- Outer frame of a rack for 35 test tubes, 16 x 100 mm, in 7 x 5 places at 19.5 mm pitch, seven along x. A nozzle fills them from above.
- Datum: centre of the footprint, on the tray liner's floor; z up.
- Liner: a trough 127 mm wide in x. Fins at x = ±40, 104 mm long in y, rise inside the frame. The next racks stand 111 mm away in y.
- Two inner shelves carry the tubes, tops at z = 64 and 84; their flanges measure 105 mm over the outside in y. The tubes should stand 45 mm out of the frame, tops at z = 163.
- A 10 mm radio tag, 2 mm thick, must face +x at z = 106; its reader is at x = 78.
- Load: about 11 N full, lifted level by one gloved hand on the -x side.
- Static must drain into the liner. Solvent drips.
- 2,400 a year.

One folded sheet gives the top plate, both long walls and the tag's seat. I use 1.5 mm aluminium: light, conductive, and quick to cut with 35 holes.

- **Top:** at z = 118, with 17 mm holes, so a tube has 0.5 mm all round. The holes end 3.5 mm before the bends.
- **Walls:** 126 mm long, 0.5 mm clear of the trough at each end. They stand 105 mm apart inside, which fits the shelves and clears the fins. A window of 97 x 16 mm shows the tubes; six slots below and above it take out some weight.
- **Tag:** a short flange at x = 73.5 turns it to the reader, with 2.5 mm between them.
- **Handle:** the top runs on 22 mm at -x, with a finger slot of 11 x 46 mm. Held level there, the strips beside the slot carry 11 x 83 / (22 x 1.5² / 6) = 110 MPa, under the alloy's yield of about 190.

It is anodised, with contact faces masked so that charge can leave.

CAD program (CadQuery, mm):

```python
"""Rack."""

import math

import cadquery as cq

T = 1.5  # sheet thickness and inside bend radius
BEND = 2 * T
RACK_W = 147
RACK_D = 108
RACK_H = 118
RACK_WALL = 126
WELL_D, WELL_PITCH, WELLS = 17, 19.5, (7, 5)  # for 16 x 100 test tubes


def flange(plane, edge, width, leg):
    """A bend and its leg, down from the top sheet's edge and centred on the plane."""
    z = RACK_H - BEND
    c = math.sqrt(0.5)
    return (
        cq.Workplane(plane)
        .moveTo(edge, RACK_H)
        .threePointArc((edge + BEND * c, z + BEND * c), (edge + BEND, z))
        .lineTo(edge + BEND, z - leg)
        .lineTo(edge + T, z - leg)
        .lineTo(edge + T, z)
        .threePointArc((edge + T * c, z + T * c), (edge, z + T))
        .close()
        .extrude(width / 2, both=True)
    )


x, y, under = RACK_W / 2, RACK_D / 2 - BEND, RACK_H - T
top = cq.Workplane("XY", origin=(0, 0, under))

plate = (
    top.center(-BEND / 2, 0)
    .rect(RACK_W - BEND, 2 * y)
    .extrude(T)
    .edges("|Z and <X")
    .fillet(8)
    .edges("|Z and >X")
    .fillet(6)
)
grip = (
    top.polyline([(-x, 36), (-x - 22, 32), (-x - 22, -32), (-x, -36)])
    .close()
    .extrude(T)
    .edges("|Z and <X")
    .fillet(8)
)
side = flange("YZ", y, RACK_WALL, RACK_H - BEND)
tab = flange("XZ", x - BEND, 48, 18)  # turns the transponder to the reader

wells = top.rarray(WELL_PITCH, WELL_PITCH, *WELLS).circle(WELL_D / 2).extrude(T)
finger_hole = top.center(-x - 10, 0).rect(11, 46).extrude(T).edges("|Z").fillet(5)

slots = [31, 43, 55, 67, 78, 107]
slot_bars = (
    cq.Workplane("XZ")
    .pushPoints([(0, z) for z in slots])
    .rect(91, 3.5)
    .extrude(RACK_D, both=True)
)
slot_ends = (
    cq.Workplane("XZ")
    .pushPoints([(u, z) for z in slots for u in (-91 / 2, 91 / 2)])
    .circle(3)
    .extrude(RACK_D, both=True)
)
window = (
    cq.Workplane("XY", origin=(0, 0, 93))
    .box(97, 2 * RACK_D, 16)
    .edges("|Y")
    .fillet(2)
)

result = (
    plate.union(grip)
    .union(side)
    .union(side.mirror("XZ"))
    .union(tab)
    .cut(wells)
    .cut(finger_hole)
    .cut(slot_bars)
    .cut(slot_ends)
    .cut(window)
)
```
